- Bearing for the crank shaft of a hand-turned bevel drive. It stands still and supports the shaft close behind its pinion.
- Places count along the shaft from the axis of the driven wheel.
- Pinion: its teeth take their load at about 42.6 mm. Its flat back, 16 mm across, is at 49.5 mm and turns against the bearing's end.
- Bracket boss: bore 12 mm, from 88 to 106 mm. A washer runs against the boss's front face, so nothing may stand out there.
- Shaft: 7.96 mm across, up to 60 turns a minute, by hand.
- Load at the teeth: 152 N across the shaft and 21 N along it, toward the boss.
- The pinion may rock by no more than 0.05 mm each way, or the mesh tightens.
- One per model, 200 a year; a drop of oil now and then.

A bearing only as long as the boss would let the pinion rock 0.02 + 0.04 × 45.4/18 = 0.12 mm each way. The tube therefore runs from the front of the boss right up to the pinion, leaving 0.05 mm for float. That makes it 56.45 mm long, with the teeth 7 mm beyond its end, and the rock drops to 0.025 mm.

It is turned from free-cutting steel bar, reamed to 8 mm and painted black outside. The outside is 12.02 mm, knurled where the boss holds it and pressed in flush with the front. The reamer goes through once more afterwards, since pressing can close the bore.

The wall is 2 mm. Bending is greatest where the tube leaves the boss: 152 N × 45.4 mm = 6,900 N mm, over a section modulus of 136 mm³, is about 51 MPa. The end face doubles as the thrust bearing for the pinion's 21 N.

The model, in CadQuery:

```python
"""Bearing tube. z counts from its pinion end, which lies 49.55 mm from the driven wheel's axis."""

import cadquery as cq

FLOAT = 0.1  # end float
PRESS = 0.02  # on a seat that is pressed in, before its straight knurl is raised
EDGE = 0.4
PINION_BACK = 49.5
TUBE_D, INPUT_D = 12, 8  # the black tube stands still, and carries the input shaft right up to the pinion
BOSS_AT = 88
BOSS_L = 18
TUBE_AT = PINION_BACK + FLOAT / 2
TUBE_L = BOSS_AT + BOSS_L - TUBE_AT

result = (
    cq.Workplane("XY")
    .circle((TUBE_D + PRESS) / 2)
    .extrude(TUBE_L)
    .edges("%CIRCLE")
    .chamfer(EDGE)
    .faces(">Z")
    .workplane()
    .hole(INPUT_D)
)
```
